- Where: in the lever of a rover's suspension arm. The lever is a pair of 5 mm aluminium plates, 45 mm apart inside, each ending in a lug 32 mm wide.
- What it does: keeps the plates apart where an M8 bolt crosses both lugs through 9 mm holes.
- The bolt is drawn to 18 N m, about 11 kN.
- It also carries a ball joint outside one plate, 22 mm from that plate's face, which pulls or pushes with up to 1.1 kN across the bolt.
- Nothing turns on this piece.
- Outdoors, wet and dusty.
- Four a year.

Without a strut here, 11 kN would bend the 5 mm plates inward and the bolt would lose its tension. The ball joint needs that tension, because it hangs outside the plates and tries to tip the bolt.

A plain tube does the job: 20 mm outside, 9 mm bore, 45 mm long, matching the gap. Its section is π/4 × (20² − 9²) = 250 mm², so the clamp force gives 44 MPa in the tube and under its ends. Both 6061-T6 and the aluminium plates stand that. The tube also stays inside the 32 mm lug.

The bore matches the holes in the plates, so the bolt passes without careful lining up. It is turned from bright bar and faced at both ends, since square ends keep the plates parallel. 6061-T6 stands the weather uncoated.

The part in CadQuery (millimetres):

```python
"""Lever spacer."""

import cadquery as cq

CLEAR = {3: 3.4, 4: 4.5, 5: 5.5, 6: 6.6, 8: 9}
PROFILE = 45
HANGER_D = 20

d = HANGER_D
hole = CLEAR[8]
length = PROFILE

result = cq.Workplane("XY").circle(d / 2).circle(hole / 2).extrude(length)
```
